- Four of these hold a camera mount's pan drive above its deck: 8,000 a year.
- Each stands between two aluminium sheets, 1.5 mm thick, with 3.4 mm holes for M3 screws. The four stand on a 34 mm square centred on the pan axis.
- A servo hangs from the upper sheet between them. It reaches 34.2 mm down and must not touch the lower sheet. Its sides lie 12.35 mm from the middle, level with the pillars.
- The gap between the sheets may be up to 38 mm.
- Load: a stalled pan drive twists the upper sheet with 2.94 N m, which is 31 N sideways on each pillar. A knock on the head adds up to about 100 N of pull, but not at the same time.
- Both sheets must come off for service. Dry rooms.

The servo's 34.2 mm sets the length: 35 mm leaves 0.8 mm under it.

The stalled drive is the worst case. With both ends clamped, 31 N × 17.5 mm gives about 540 N mm. At the threaded end, a 5 mm bar with a 3 mm hole has 10.7 mm³ of section modulus, so the stress is 50 MPa. 6061-T6 yields at about 240 MPa. A 5 mm bar is therefore enough, and it stands 2.1 mm clear of the servo.

Both ends are tapped M3, 6 mm deep, in a 2.5 mm hole drilled to 8 mm so that the tap has run-out. An M3 x 6 screw through the sheet engages 4.5 mm, or 1.5 diameters, which suits aluminium that will be opened for service.

Round bar is sawn, then faced, chamfered 0.2 mm, drilled and tapped from each end in a collet. Both ends are alike, so a pillar can't be fitted upside down.

The model, in build123d:

```python
"""Pillar."""

from build123d import *

M3 = 3
TAP_DRILL_M3 = 2.5
PILLAR_H = 35
PILLAR_D, PILLAR_EDGE, PILLAR_THREAD, PILLAR_BORE = 5, 0.2, 6, 8  # depths
UP = (Align.CENTER, Align.CENTER, Align.MIN)
DOWN = (Align.CENTER, Align.CENTER, Align.MAX)

with BuildPart() as pillar:
    Cylinder(PILLAR_D / 2, PILLAR_H, align=UP)
    chamfer(pillar.edges().filter_by(GeomType.CIRCLE), PILLAR_EDGE)
    for end in (Plane.XY.offset(PILLAR_H), Plane(origin=(0, 0, 0), z_dir=(0, 0, -1))):
        with Locations(end):
            Cylinder(M3 / 2, PILLAR_THREAD, align=DOWN, mode=Mode.SUBTRACT)
            Cylinder(TAP_DRILL_M3 / 2, PILLAR_BORE, align=DOWN, mode=Mode.SUBTRACT)

result = pillar.part
```
